The telescopic arm of a coating tester slides by up to 76 mm, dry and without upkeep. An aluminium tube, 42 mm outside and 38 inside, moves in another with a 45 mm bore, and needs a guide on its inner end. That end has two opposite 3 mm cross holes, 7 mm from its edge, for pins 3 mm long that end flush with its bore. Cables slide through the bore and must not catch. The guide also ends the stroke: fixed faces in the outer tube stand 102 mm apart, one on each side of it. In a fault the pull along the tube against a stop can reach 225 N. The yearly need is 60.

Acetal slides on aluminium without grease. At 60 a year it is turned from bar; a mould would not pay.

The sleeve is turned to 44.84 mm outside. Its bore is 41.92 mm, so it is a light press on the inner tube, which stretches it by nearly 0.08 mm and leaves about 0.08 mm of play in the outer tube. A 2 mm lip stops on the tube's edge and covers it, with a hole only 0.08 mm smaller than the tube's bore, so cables find no step there. The edge where they run into that hole is rounded to 1 mm, since a square one could catch or chafe them.

It is 16 mm long. Between the stops that leaves 86 mm of slide, 10 more than needed.

A pull against the outer stop would push the sleeve off its tube, so two pins hold it. Their outer ends lie 0.46 mm below the sliding face and cannot score the outer tube. Each bears on 3 × 1 mm of acetal: 113 / 3 = 38 MPa in a fault, even without the press fit. The pin holes are 3.1 mm, 9 mm from the lip's end.

The model, in OpenSCAD:

```openscad
// Slide sleeve.

$fn = 96;

LEAD_IN = 0.5;
OUTER_BORE = 45;
INNER_D = 42;
SLEEVE_L = 16;
BUSH_FLANGE = 2;
SLEEVE_PIN = 7;

// A round of the given radius about a centre, as points from one angle to another.
function arc(centre, radius, from, to, steps = 24) =
    [for (i = [0:steps])
        let (a = from + (to - from) * i / steps)
        centre + radius * [cos(a), sin(a)]];

module sleeve_pins(diameter, depth) {
    for (a = [0, 180])
        rotate([0, 0, a])
            translate([0, -INNER_D / 2 - 2, BUSH_FLANGE + SLEEVE_PIN])
                rotate([-90, 0, 0])
                    cylinder(d = diameter, h = depth);
}

// Pressed and pinned on the inner tube's end; it runs in the outer tube and ends the stroke both ways.
// The lip's end is z = 0; the inner tube's edge sits at z = 2, and the tube runs toward +z.
module slide_sleeve() {
    r = OUTER_BORE / 2 - 0.08;
    bore = INNER_D / 2 - 0.04;
    difference() {
        // the lip's hole is rounded where the cables run in
        rotate_extrude()
            polygon(concat(
                arc([bore - 1, 1], 1, 180, 270),
                [
                    [r - LEAD_IN, 0],
                    [r, LEAD_IN],
                    [r, SLEEVE_L],
                    [bore + 0.3, SLEEVE_L],
                    [bore, SLEEVE_L - 0.3],
                    [bore, BUSH_FLANGE],
                    [bore - 2, BUSH_FLANGE]
                ]
            ));
        sleeve_pins(3.1, 6);
    }
}

slide_sleeve();
```
